- Front half of a toy robot's right arm, which is bent at a fixed elbow and swings 145 degrees each way.
- Datum: shoulder axis at the robot's middle; x outward, front is −y, arm hanging.
- Torso: shoulder face at x 37.
- Shoulder hub: 12 mm round, with a flange 14.4 mm fore and aft by 12.8 high, x 39.2 to 40.8. A lug on its front, 3.9 mm wide, reaches radius 7.6 and sets the arm's angle.
- Elbow at x 45, z −28.5. The wrist is 28.5 mm further, tilted 33 degrees forward.
- Claw: a 9.6 mm stem, 4.6 long, enters the wrist. Flat V-notches, 0.9 deep, cross its front and back 2.2 mm up.
- Rear half: meets this one on the arm's middle plane, which bends with the elbow.
- Loads: 70 N pull at the claw; 0.05 N m drive torque.
- 50,000 a year.

Hub and claw both have to be trapped when the arm closes, so this half carries half of each seat. It is an ABS injection moulding with 1.6 mm walls, and its parting follows the bent middle plane.

The barrel starts at x 37.4, leaving 0.4 mm to the torso, and stays solid round the hub out to x 42. A 70 N pull away from the torso bears on the flange's overhang, a little under 50 mm² over both halves, or about 1.5 MPa if it acts in line with the hub. At the claw it acts about 64 mm off the shoulder axis and tips the barrel's rim, 9.4 mm out on the other side, against the torso. The flange then has to hold 70 × (64 + 9.4) / 9.4, about 550 N: 11 MPa on average, or 23 MPa if only the half nearer the claw bears. ABS yields at about 40 MPa, so the seat holds in bearing, but with far less in hand. A keyway 4.1 mm wide takes the hub's lug, so the arm fits at one angle only.

At the wrist a ridge stands in the stem's notch. It stops the claw from pulling out and from turning. Both ridges together bear on about 6 mm², so 70 N gives 12 MPa; this is the shell's most loaded spot in a straight pull, but well below what ABS yields at.

Two bosses for 2 mm tapping screws, one on the shoulder axis and one 17 mm below the elbow, reach into sockets of the rear half and line the halves up.

CAD program (CadQuery, mm):

```python
"""Right arm front. Drawn with x outward, then mirrored at the end, so that outward is -x in the result."""

import math
import cadquery as cq

DRAFT = 0.6
FIT = 0.1
RUN = 0.15
FRONT, REAR, FAR = -1, 1, 60
LIP = 1.2
PILOT, BOSS, TUBE = 1.6, 4, 6.4  # for 2 mm tapping screws
SHORT = 5
LONG = 8
SHOULDER_X = 37
ARM_LUG_ARC = 30
ARM_LUG_R = 7.6
ARM_X, UPPER_ARM, FOREARM, ELBOW_BEND, ARM_WALL = 45, 28.5, 28.5, 33, 1.6
BARREL_R, BARREL_X, BARREL_PLUG_X, ELBOW_R, SLEEVE_STEP = 9.4, 37.4, 42, 8.4, 0.7
PAULDRON = ((-10.9, 0.6, 1, 1, 0.8), (-10.7, 2.4, 5.5, 6.5, 3.5), (-7, 3.8, 10, 11.2, 5.8), (0, 4.2, 11.8, 13.2, 6.2), (7, 3.8, 10, 11.2, 5.8), (10.7, 2.4, 5.5, 6.5, 3.5),
            (10.9, 0.6, 1, 1, 0.8))
PAULDRON_FULL = (3, 2.1, 2.4, 3)
PAULDRON_AT = cq.Plane(origin=(44.3, 0, -2.5), xDir=(1, 0, 0), normal=(0, 1, 0))
CAP_EDGE, CAP_STEP = ((39, 4.5), (43, 0.5), (48, -2.2), (58, -4)), 0.5  # (x, z): the shoulder's cap stands over the shoulder
UPPER_ARM_LINE = ((6.3, -3), (7.6, -10), (8.6, -19), (8.9, -28))  # (radius, z)
SLEEVE_TIP, SLEEVE_SLOPE = -26.8, 32
FOREARM_LINE = ((7.9, -2.9), (9, -9), (9, -15), (8.3, -22), (7, -FOREARM))  # from the elbow
WRIST_CONE = (2.2, 9.4)
FOREARM_SCREW = 17  # from the elbow
STEM_R = 4.8
STEM_H = 4.6
NOTCH_Z = 2.2
NOTCH_DEPTH = 0.9
HUB_D = 12
HUB_BORE = 9
HUB_FLANGE = (14.4, 12.8)
HUB_FLANGE_X = 39.2
HUB_FLANGE_T = 1.6


def slope(degrees):
    return math.tan(math.radians(degrees))


def blend(rows, t):
    """The row at t (0 to 1) on the smooth curve that the guide rows steer."""
    order = min(3, len(rows) - 1)
    spans = len(rows) - order
    knots = [0] * order + list(range(spans + 1)) + [spans] * order
    first = min(max(int(t * spans), 0), spans - 1)
    near = rows[first:first + order + 1]
    for step in range(1, order + 1):
        shares = [(t * spans - knots[first + k + step]) / (knots[first + k + order + 1] - knots[first + k + step]) for k in range(len(near) - 1)]
        near = [[u + (v - u) * share for u, v in zip(a, b)] for a, b, share in zip(near, near[1:], shares)]
    return near[0]


def level(t, wall=0.0):
    """The pauldron's section at t, a wall's thickness inside the skin: height, four reaches."""
    row, before, after = (blend(PAULDRON, t + step) for step in (0, -1e-4, 1e-4))
    rates = [(b - a) / (after[0] - before[0]) for a, b in zip(before[1:], after[1:])]
    mean = sum(rates) / 4
    rise = wall * mean / math.hypot(1, mean)
    reaches = [max(reach + rate * rise - wall * math.hypot(1, rate), 0.3) for reach, rate in zip(row[1:], rates)]
    return row[0] + rise, *reaches


def rim(section, turn):
    """A point of a section; turn runs from the front (0) by +x (90)."""
    height, left, right, front, back = section
    u, v = math.sin(math.radians(turn)), -math.cos(math.radians(turn))
    full = PAULDRON_FULL[(u > 0) + 2 * (v > 0)]
    size = (abs(u) ** full + abs(v) ** full) ** (1 / full)
    return u / size * (right if u > 0 else left), v / size * (back if v > 0 else front), height


def outline(section):
    points = [PAULDRON_AT.toWorldCoords(rim(section, 180 + 360 * k / 32)) for k in range(32)]
    return cq.Wire.assembleEdges([cq.Edge.makeSpline(points, periodic=True, parameters=list(range(33)))])


def body(wall=0.0):
    count = 3 * len(PAULDRON) - 4
    return cq.Workplane(obj=cq.Solid.makeLoft([outline(level(k / (count - 1), wall)) for k in range(count)]))


def post(start, length, d, draft=DRAFT):
    """A round from start toward the front, d across there, growing by the draft (shrinking, if that is negative)."""
    return cq.Workplane(obj=cq.Solid.makeCone(d / 2, d / 2 + length * slope(draft), length, cq.Vector(*start), cq.Vector(0, FRONT, 0)))


def beside(x0, x1):
    """What lies between two sides that both have draft from the parting."""
    drop = FAR * slope(DRAFT)
    return (
        cq.Workplane("XY", origin=(0, 0, -FAR))
        .polyline([(x0, 0), (x0 + drop, -FAR), (x1 - drop, -FAR), (x1, 0), (x1 - drop, FAR), (x0 + drop, FAR)])
        .close()
        .extrude(2 * FAR)
    )


def pilot(start, depth, d=PILOT):
    """The cored hole of a tapping screw, at size half-way down."""
    return post(start, depth, d + depth * slope(DRAFT), -DRAFT)


# Side views of the forearm: x to the rear, y up along the forearm
ELBOW = cq.Plane(
    origin=(ARM_X, 0, -UPPER_ARM),
    xDir=(0, math.cos(math.radians(ELBOW_BEND)), -math.sin(math.radians(ELBOW_BEND))),
    normal=(1, 0, 0),
)
WRIST = cq.Plane(origin=ELBOW.toWorldCoords((0, -FOREARM)), xDir=ELBOW.xDir, normal=ELBOW.zDir)
FOREARM_SCREW_AT = ELBOW.toWorldCoords((0, -FOREARM_SCREW))
ARM_KEYWAY = 2 * (ARM_LUG_R * math.sin(math.radians(ARM_LUG_ARC / 2)) + FIT)  # for the hub's lug, so that the arm fits one way only
ARM_SCREWS = ((0, 0), (FOREARM_SCREW_AT.z, FOREARM_SCREW_AT.y))  # (z, y of the parting there)


def arm_front():
    """All before the arm's parting, which bends with the elbow."""
    return (
        cq.Workplane("YZ")
        .polyline([(0, FAR), (0, -UPPER_ARM), (-FAR * slope(ELBOW_BEND), -UPPER_ARM - FAR), (-2 * FAR, -UPPER_ARM - FAR), (-2 * FAR, FAR)])
        .close()
        .extrude(2 * FAR)
    )


def shoulder():
    profile = (
        cq.Workplane("XZ")
        .moveTo(*CAP_EDGE[0])
        .spline(CAP_EDGE[1:], includeCurrent=True)
        .lineTo(CAP_EDGE[-1][0], -UPPER_ARM)
        .lineTo(CAP_EDGE[0][0], -UPPER_ARM)
        .close()
    )
    face = cq.Face.makeFromWires(profile.val())
    front, rear = (
        cq.Workplane(obj=cq.Solid.extrudeLinear(face, cq.Vector(0, side, slope(DRAFT)) * (FAR / 4)))
        for side in (FRONT, REAR)
    )
    under_cap = front.union(rear)
    return body().cut(under_cap.cut(body(CAP_STEP)))


def arm_body(wall=0.0, start=BARREL_X, end=FOREARM):
    r, ball = BARREL_R - wall, ELBOW_R - wall
    thinner = lambda line, by: [(radius - by, z) for radius, z in line]
    core = thinner(UPPER_ARM_LINE[:-1] + ((ELBOW_R - 0.1, -UPPER_ARM),), SLEEVE_STEP + wall)
    fore = thinner(FOREARM_LINE, wall)

    barrel = (
        cq.Workplane("XZ")
        .moveTo(start - 1, 0)
        .lineTo(start - 1, r)
        .lineTo(ARM_X - 1, r)
        .threePointArc((ARM_X - 1 + r * 0.6, r * 0.7), (ARM_X - 1 + r * 0.85, 0))
        .close()
        .revolve(360, (0, 0, 0), (1, 0, 0))
        .rotate((0, 0, 0), (1, 0, 0), 90)
    )
    arm = barrel.union(body(wall) if wall else shoulder()).intersect(beside(start, 2 * FAR))

    upper_arm = (
        cq.Workplane("YZ", origin=(ARM_X, 0, 0))
        .moveTo(0, core[0][1])
        .lineTo(*core[0])
        .spline(core[1:], includeCurrent=True)
        .lineTo(0, -UPPER_ARM)
        .close()
        .revolve(360, (0, 0, 0), (0, 1, 0))
    )
    arm = arm.union(upper_arm)

    if not wall:
        flare = FAR / 2 / slope(SLEEVE_SLOPE)
        sleeve_room = (
            cq.Workplane("YZ")
            .polyline([(0, SLEEVE_TIP), (flare, SLEEVE_TIP + FAR / 2), (-flare, SLEEVE_TIP + FAR / 2)])
            .close()
            .extrude(2 * FAR)
        )
        sleeve = (
            cq.Workplane("YZ", origin=(ARM_X, 0, 0))
            .moveTo(0, UPPER_ARM_LINE[0][1])
            .lineTo(*UPPER_ARM_LINE[0])
            .spline(UPPER_ARM_LINE[1:], includeCurrent=True)
            .lineTo(0, UPPER_ARM_LINE[-1][1])
            .close()
            .revolve(360, (0, 0, 0), (0, 1, 0))
            .intersect(sleeve_room)
        )
        arm = arm.union(sleeve)

    forearm = (
        cq.Workplane(ELBOW)
        .moveTo(0, ball)
        .threePointArc((ball, 0), fore[0])
        .spline(fore[1:], includeCurrent=True)
        .lineTo(0, -FOREARM)
        .close()
        .revolve(360, (0, 0, 0), (0, 1, 0))
    )
    arm = arm.union(forearm)

    if end < FOREARM:
        beyond = (
            cq.Workplane(ELBOW)
            .workplane(offset=-FAR)
            .center(0, -(end + FAR) / 2)
            .rect(2 * FAR, FAR - end)
            .extrude(2 * FAR)
        )
        arm = arm.cut(beyond)
    return arm


def wrist_ridge():
    """The ridge that stands in the V-notch across the front of the claw's stem."""
    root = STEM_R - NOTCH_DEPTH + FIT
    return (
        cq.Workplane(WRIST)
        .workplane(offset=-FAR)
        .polyline([(-root, NOTCH_Z), (-root - 2, NOTCH_Z + 2), (-root - 2, NOTCH_Z - 2)])
        .close()
        .extrude(2 * FAR)
    )


def wrist_bore():
    """The seat of the claw's stem. It opens into the forearm by a cone."""
    r = STEM_R + FIT
    return (
        cq.Workplane(WRIST)
        .polyline([(0, -FAR / 2), (r, -FAR / 2), (r, STEM_H - 1), (r + WRIST_CONE[0], WRIST_CONE[1]), (0, WRIST_CONE[1])])
        .close()
        .revolve(360, (0, 0, 0), (0, 1, 0))
    )


def hub_room():
    """The seat of the shoulder's hub, with its flange and the keyway for its lug."""
    hub = (
        cq.Workplane("YZ", origin=(SHOULDER_X, 0, 0))
        .circle(HUB_D / 2 + FIT)
        .extrude(LONG)
        .intersect(beside(0, BARREL_PLUG_X + 0.2))
    )
    flange = (
        cq.Workplane("YZ", origin=(SHOULDER_X, 0, 0))
        .rect(HUB_FLANGE[0] + 2 * FIT, HUB_FLANGE[1] + 2 * FIT)
        .extrude(LONG)
        .edges("|X")
        .fillet(4)
        .intersect(beside(HUB_FLANGE_X - FIT, HUB_FLANGE_X + HUB_FLANGE_T + FIT))
    )
    x1 = HUB_FLANGE_X + HUB_FLANGE_T + FIT / 2
    y0, y1 = -ARM_LUG_R - RUN, -HUB_BORE / 2
    grow = (y1 - y0) * slope(DRAFT)
    keyway = (
        cq.Workplane("ZX", origin=((SHOULDER_X + x1) / 2, y0, 0))
        .rect(ARM_KEYWAY, x1 - SHOULDER_X)
        .workplane(offset=y1 - y0)
        .rect(ARM_KEYWAY + 2 * grow, x1 - SHOULDER_X + 2 * grow)
        .loft(ruled=True)
    )
    return hub, flange, keyway


def arm_half():
    room = arm_body(ARM_WALL, BARREL_PLUG_X, FOREARM - WRIST_CONE[1] + 0.3)
    room = room.union(wrist_bore().cut(wrist_ridge()))
    for z, y in ARM_SCREWS:
        boss = post((ARM_X, y + 3 * LIP, z), FAR, BOSS).rotate((ARM_X, 0, z), (ARM_X, 1, z), 180)
        room = room.cut(boss)
    for space in hub_room():
        room = room.union(space)

    shell = arm_body().cut(room).intersect(arm_front())
    for z, y in ARM_SCREWS:  # each boss stands in a socket of its tube
        meet = arm_meet(y)
        shell = shell.union(post((ARM_X, meet, z), SHORT, BOSS))
        shell = shell.cut(pilot((ARM_X, meet, z), LONG - 0.8))
    return shell


def arm_meet(y):
    """Where a boss ends in its tube."""
    return y + (TUBE / 2 * slope(ELBOW_BEND) if y else 0) + LIP / 2


result = arm_half().mirror("YZ")
```
